The right-hand guard arm of a ride-on pallet truck hangs folded beside the tiller and swings up 90 degrees to hold the rider in. Its axle lies across the truck; from the truck's middle on that axis, with X outward and Y toward the forks, the axle ends in a 34 mm collar at x = 123 with a plug of 19.8 mm, 20 mm long. A soft pad with a 28.2 mm bore must hang upright at x = 258, y = -162, from 186 to 501 mm below the axis, and be held by M5 screws 308 and 463 mm down. Body panels come within 17 mm of the axis at its height. When raised, the arm's end must stand 900 N outward or downward. The need is 200 a year.

One bent tube can join axle and pad without a weld in between. The pad's bore and the axle's plug suit 28 × 4 mm. Raised, the end lies 526 mm from the axle's line, so 900 N outward makes 474 N m, and over the tube's 1,594 mm³ that is 297 MPa at the root. S355 yields at 355, so mild steel wouldn't do, and the margin is small enough to test.

The tube leaves the collar along the axis and stays 3 mm clear of the panels. It turns toward the rider with a 70 mm radius, drops at 38 degrees, and turns upright with a 120 mm radius. That second bend ends 185 mm below the axis, so the pad sits wholly on straight tube. There are 65 mm of straight before the first bend and 77 mm between the two, for the bender's clamp. The two pad holes are drilled and tapped after bending.

The part in CadQuery (millimetres):

```python
"""Right guard tube."""

from math import radians, tan
import cadquery as cq

GUARD_ROOT = 123
GUARD_X = 258
GUARD_REACH = 162
GUARD_SLOPE = 38
GUARD_DROP = 501
GUARD_D = 28
GUARD_WALL = 4
GUARD_R = (70, 120)
PAD_SCREWS = (308, 463)


def guard_path(side):
    """Origin on the pivot's axis, in the truck's middle."""
    x = side * GUARD_X
    return [(side * GUARD_ROOT, 0, 0), (x, 0, 0), (x, -GUARD_REACH, -GUARD_REACH * tan(radians(GUARD_SLOPE))), (x, -GUARD_REACH, -GUARD_DROP)]


def fillet_polyline(points, radii):
    """Joins the points with straight lines and rounds each inner corner with its own radius."""
    points = [cq.Vector(*point) for point in points]
    edges = []
    start = points[0]
    for before, corner, after, radius in zip(points, points[1:], points[2:], radii):
        way_in = (corner - before).normalized()
        way_out = (after - corner).normalized()
        setback = radius * tan(way_in.getAngle(way_out) / 2)
        arc_start = corner - way_in * setback
        arc_end = corner + way_out * setback
        edges.append(cq.Edge.makeLine(start, arc_start))
        edges.append(cq.Edge.makeTangentArc(arc_start, way_in, arc_end))
        start = arc_end
    edges.append(cq.Edge.makeLine(start, points[-1]))
    return cq.Wire.assembleEdges(edges)


side = 1

path = fillet_polyline(guard_path(side), GUARD_R)

tube = (
    cq.Workplane("YZ", origin=(side * GUARD_ROOT, 0, 0))
    .circle(GUARD_D / 2)
    .circle(GUARD_D / 2 - GUARD_WALL)
    .sweep(path)
)

holes = (
    cq.Workplane("YZ", origin=(side * GUARD_X, 0, 0))
    .pushPoints([(-GUARD_REACH, -z) for z in PAD_SCREWS])
    .circle(5 / 2)
    .extrude(GUARD_D, both=True)
)

result = tube.cut(holes)
```
